A conductor must bring 25 kV to the live titanium electrode of an ion lens. The electrode's top face is the datum; a blind seat in it, drilled to suit the conductor, is 3 mm deep, and the joint must never work loose. An earthed tube of 13 mm bore surrounds the conductor from 7 mm upward. A spring contact presses on its side 145 mm up. A ceramic guide, also drilled to suit, holds the top end, with its floor 157 mm up. All this is in high vacuum, where neither flashover nor loose particles are allowed. Sixty a year are needed.

Titanium grade 2 welds directly to the titanium electrode and is clean in vacuum. The conductor is a plain straight rod, cut from straightened wire: 3 mm in the seat plus 157 mm to the guide's floor make 160 mm.

Its diameter follows from the field at its surface, V/(r ln(R/r)), inside the 13 mm tube:

- 2 mm: 25/(1 × ln 6.5) = 13.4 kV/mm
- 3 mm: 25/(1.5 × ln 4.33) = 11.4 kV/mm
- 5 mm: 25/(2.5 × ln 2.6) = 10.5 kV/mm

I take 3 mm. Going to 5 mm gains only 8% and narrows the gap from 5 to 4 mm, so a small misalignment would count for more. The surface field is still high, and the assembly must be tested at full voltage. The rod has no threads or steps, whose edges would raise the field. Cut off square, its top end would have such an edge too, at full voltage inside the earthed tube, so it is given a polished radius of 0.5 mm. Both ends are freed of burrs, which could come loose.

CAD program (build123d, mm):

```python
"""Lens rod. Its lower end, on the seat's floor, is z = 0: 3 mm below the electrode's top face."""

from functools import cache
from build123d import *

ADD = Mode.ADD
CUT = Mode.SUBTRACT
FLOOR = Location()
SPACER_T = 13
NOSE_SEAT = 98
CENTRE_Z = NOSE_SEAT + SPACER_T
LENS_ROD_D = 3
LENS_ROD_Z = (CENTRE_Z + 1, 272)
LENS_TIP_R = 0.5  # polished; both ends are free of burrs


def disc(d, low, high, mode=ADD, place=FLOOR):
    with Locations(place * Pos(0, 0, (low + high) / 2)):
        Cylinder(d / 2, high - low, mode=mode)


@cache
def make_ring(outside, bore, length):
    """A ring, or a plain rod if bore is 0, from z = 0 up."""
    with BuildPart() as ring:
        disc(outside, 0, length)
        if bore:
            disc(bore, 0, length, CUT)
    return ring.part


def make_lens_rod():
    """Its top edge is rounded, as it stands at full voltage inside the earthed tube."""
    with BuildPart() as conductor:
        add(make_ring(LENS_ROD_D, 0, LENS_ROD_Z[1] - LENS_ROD_Z[0]))
        fillet(conductor.edges().sort_by(Axis.Z)[-1], LENS_TIP_R)
    return conductor.part


result = make_lens_rod()
```
